On each side of a floor scrubber, a side brush floats on an arm. This part hangs the arm's pivot from the chassis.

Requirements, in mm from the pivot's axis, x forward and z up:
- The chassis plate's steel underside is at z 94.5.
- The arm turns on a 16 mm shoulder screw with an M12 thread and a nut behind; it lies against the outer face.
- A stop screw with an M8 thread, at (45, 0), limits the arm's swing.
- A 12 mm peg passes through the part's plane at x 101 and moves up and down below z -9.
- A jammed brush pushes 50 N sideways at the floor, 444 ahead of the pivot and 235 below it.

The place is wet, and 600 are needed a year.

A plain plate does this: 6 mm S235, laser-cut, welded by its upper edge under the chassis and coated with it.

The jammed brush loads it in two ways. Sideways it bends the weld with 50 × 330 = 16.5 N m; on 97 of length that is 28 MPa. It also twists the plate with 50 × 444 = 22 N m, or about 22 MPa in shear at its 84 mm width. Both are low, so no rib is needed.

The plate runs from x -22 to 62 at the bottom, just enough to surround both screws, and stays 33 clear of the moving peg. It ends 20 below the pivot.

The pivot hole is plain, 12.2, because a nut clamps that screw. The stop's hole is tapped M8, so its position is set by the same cut as the pivot.

The model, in CadQuery:

```python
"""Brush hanger. x runs forward and z up from the ground under the rear axle, so the pivot's axis is at ARM_PIN; y runs from one face of the plate."""

from math import cos, radians, sin
import cadquery as cq

FLOOR_Z = 336
BRUSH_R = 172
BRUSH_TILT = 4
PLATE = 6
UNDER_Z = FLOOR_Z - PLATE
ARM_REACH = 272
ARM_DROP = 205
ARM_STOP_R = 45
ARM_PIN = (450, (ARM_REACH + BRUSH_R) * sin(radians(BRUSH_TILT)) + ARM_DROP * cos(radians(BRUSH_TILT)))

x, z = ARM_PIN
part = (
    cq.Workplane("XZ")
    .polyline([(x - 22, UNDER_Z), (x - 22, z - 20), (x + 62, z - 20), (x + 75, UNDER_Z)])
    .close()
    .extrude(-PLATE)
)
part = part.edges("|Y").edges("<Z").edges("<X").fillet(14)
part = part.edges("|Y").edges("<Z").edges(">X").fillet(12)
part = (
    part.faces("<Y")
    .workplane(origin=(x, 0, z))
    .hole(12.2)
    .center(ARM_STOP_R, 0)
    .hole(8)
)

result = part
```
